Each arm of our inspection drone joins the body to a motor and houses the motor's electronics; we need 800 a year. Datum: motor axis x 0, arm axis z 0, body toward -x.

- Body: an oval face, 26.5 x 22.7 mm, at x -180. Its spigot is 22.6 x 18.9 mm and 5 mm long, with a 1.7 mm keyway on each side, its floor 9.6 mm off the axis.
- Carbon tube: 14 mm outside, 12 mm inside, on the axis, from the body to x -29. It takes the bending that far.
- Motor seat: a disc 50 x 4 mm, top at z 12.
- Leg: a flange at z -16 with three M3 screws on a 43 mm circle, the first at x 21.5, through 4.5 mm metal sleeves up to the seat.
- Speed controller: 34 x 18 x 6 mm, under the seat. Its leads come through the tube.

Loads: 64 N upward in a rough landing, 0.75 N m motor torque. Outdoors.

Eight hundred a year repay a mould, and glass-filled nylon is stiff enough for a skin around a carbon tube. The mould parts along the arm's axis, and a slide from the body end forms the hollow.

- The wall is 1.4 mm along the arm. The arm's taper, and 0.6 degrees of draft in the tube's seat, let the slide out.
- The tube's outer end sits in a bonded seat 13 mm long. Beyond it the nylon alone carries 64 N x 29 mm = 1.9 N m, about 3 MPa there, and the arm flares into the pod.
- The pod is 60 mm across and open below, so the controller goes in from the leg's side.
- A 1.5 mm ledge carries the motor seat. Three 8.4 mm pillars hold the sleeves, which take the screws' pull so that the nylon does not creep.
- Two keys 1.4 mm thick engage the keyways and hold the motor upright while the glue cures.

The part in build123d (millimetres):

```python
"""Arm."""

import math
from build123d import *

SPAN = 420                                   # motor axis to motor axis
REACH = SPAN / math.sqrt(2)
ARM_Z, MOTOR_Z = 138, 150
WALL = 1.5
BOND = 0.25
ROOT_R = 117
STUB = [(70, 17, 14), (88, 18, 14.5), (100, 16.5, 13.8), (108, 14.4, 12.2), (113, 13.6, 11.6), (ROOT_R, 13.25, 11.35)]   # radius, half width, half height
SPAR_D, SPAR_BORE, SPAR_L, SPAR_R = 14, 12, 203, 65   # roll-wrapped, so that it bears shear in its socket
POD_D, POD_Z, POD_TOP, POD_EDGE, POD_BLEND = 60, 122, 149.5, 4.5, 2.5
ARM = [(ROOT_R - REACH, *STUB[-1][1:]), (-120, 11.8, 10.2), (-75, 10.7, 9.4), (-42, 9.9, 8.7), (-32, 10.1, 8.9), (-23, 12.5, 10.2)]
ARM_WALL = 1.4
POD_BORE = 54.6
KEY_Y = 9.9
KEY_T = 1.4
DRAFT, MOULD_PLAY = 0.6, 0.1                 # degrees; least gap a side in a moulded seat
SLOPE = math.tan(math.radians(DRAFT))
SEAT_D, SEAT_T = 50, 4
LEG_SCREW_R = 21.5
PILLAR_D = 8.4
LIMITER_D = 4.5
UP = (Align.CENTER, Align.CENTER, Align.MIN)
CUT = Mode.SUBTRACT


def ring(radius, count, start=0):
    return [(radius * math.cos(a), radius * math.sin(a)) for a in (math.radians(start + 360 * k / count) for k in range(count))]


def profile(*points):
    """Half the section of a round piece, as radius and height."""
    return Plane.XZ * Face(Wire.make_polygon([(r, z, 0) for r, z in points]))


def even(rows, count):
    """Rows at even steps on curves that pass through the given ones and never overshoot them."""
    rates = [[(v - u) / (b[0] - a[0]) for u, v in zip(a, b)] for a, b in zip(rows, rows[1:])]
    slopes = [rates[0], *([2 * p * q / (p + q) if p * q > 0 else 0 for p, q in zip(a, b)] for a, b in zip(rates, rates[1:])), rates[-1]]
    out = []
    for i in range(count):
        x = rows[0][0] + (rows[-1][0] - rows[0][0]) * i / (count - 1)
        k = max(j for j in range(len(rows) - 1) if rows[j][0] <= x)
        h = rows[k + 1][0] - rows[k][0]
        t = (x - rows[k][0]) / h
        out.append([(1 + 2 * t) * (1 - t) ** 2 * a + t * (1 - t) ** 2 * h * p + t * t * (3 - 2 * t) * b + t * t * (t - 1) * h * q for a, b, p, q in zip(rows[k], rows[k + 1], slopes[k], slopes[k + 1])])
    return out


def ovals(rows, inset=0.0):
    return [Plane.YZ.offset(x) * Face(Wire(Edge.make_ellipse(w - inset, h - inset))) for x, w, h in rows]


LEDGE_Z = MOTOR_Z - SEAT_T - WALL - ARM_Z    # underside of the ledge that carries the motor seat, above the arm's axis
LIMITER_HOLE = LIMITER_D + 2 * MOULD_PLAY


def arm_hollow(wall):
    """The room in an arm, which ends in the bonded seat of the spar and a way for the leads"""
    r, land, end = SPAR_D / 2 + MOULD_PLAY + ARM_WALL - wall, ARM[3][0], SPAR_R + SPAR_L - REACH + BOND
    with BuildPart() as hollow:
        loft(ovals([(ARM[0][0] - 1, *ARM[0][1:]), *ARM[1:4]], wall))
        with BuildSketch():
            Polygon((land, 0), (end + 5, 0), (end + 5, SPAR_BORE / 2 - 0.1), (end, SPAR_BORE / 2), (end, r), (land, r + (end - land) * SLOPE), align=None)
        revolve(axis=Axis.X)
    return hollow.part


low, top, seat = POD_Z - ARM_Z, POD_TOP - ARM_Z, LEDGE_Z + WALL
r, bore, mouth, run_out = POD_D / 2, POD_BORE / 2, SEAT_D / 2 + 0.3, 0.9
with BuildPart() as arm:
    revolve(profile((0, low - run_out), (r + 1.5 * low * SLOPE, low - run_out), (r, 0), (r - 1.5 * top * SLOPE, top), (0, top)))
    fillet([e for e in arm.edges().filter_by(GeomType.CIRCLE) if abs(e.center().Z) > 1], POD_EDGE)
    split(bisect_by=Plane.XY.offset(low))
    loft(ovals(even(ARM, 21)))
    fillet(arm.edges(Select.NEW), POD_BLEND)
    revolve(profile((0, low), (bore, low), (bore - (LEDGE_Z - low) * SLOPE, LEDGE_Z), (mouth - 1.7, LEDGE_Z), (mouth - 1.7, seat), (mouth, seat), (mouth + 0.1, top), (0, top)), mode=CUT)
    # pillars between leg flange and motor seat, each tied to the wall
    with BuildSketch(Plane.XY.offset(LEDGE_Z)) as pillars:
        with PolarLocations(LEG_SCREW_R, 3):
            Circle(PILLAR_D / 2)
    extrude(pillars.sketch, amount=low - LEDGE_Z, taper=DRAFT)
    extrude(pillars.sketch, amount=WALL)
    with BuildSketch(Plane.XY.offset(LEDGE_Z)):
        with PolarLocations(bore - 1.3, 3):
            Rectangle(4, 1.6)
    extrude(amount=low + 3 - LEDGE_Z, taper=DRAFT)
    with Locations(*[(x, y, low) for x, y in ring(LEG_SCREW_R, 3)]):
        Cone(LIMITER_HOLE / 2 + (LEDGE_Z - low) * SLOPE, LIMITER_HOLE / 2, LEDGE_Z - low, align=UP, mode=CUT)
        Cylinder(LIMITER_HOLE / 2, top - low, align=UP, mode=CUT)
    add(arm_hollow(ARM_WALL), mode=CUT)
    # the keys, drafted until they run out in the wall
    for side in (-1, 1):
        for x, half in (ARM[0][:2], ARM[3][:2]):
            run = (x - ARM[0][0]) * SLOPE
            with BuildSketch(Plane.YZ.offset(x)):
                crest, root = KEY_Y - run * 0.9, half - ARM_WALL / 2
                with Locations((side * (crest + root) / 2, 0)):
                    Rectangle(root - crest, KEY_T + 1.8 * run)
        loft(ruled=True)

result = arm.part
```
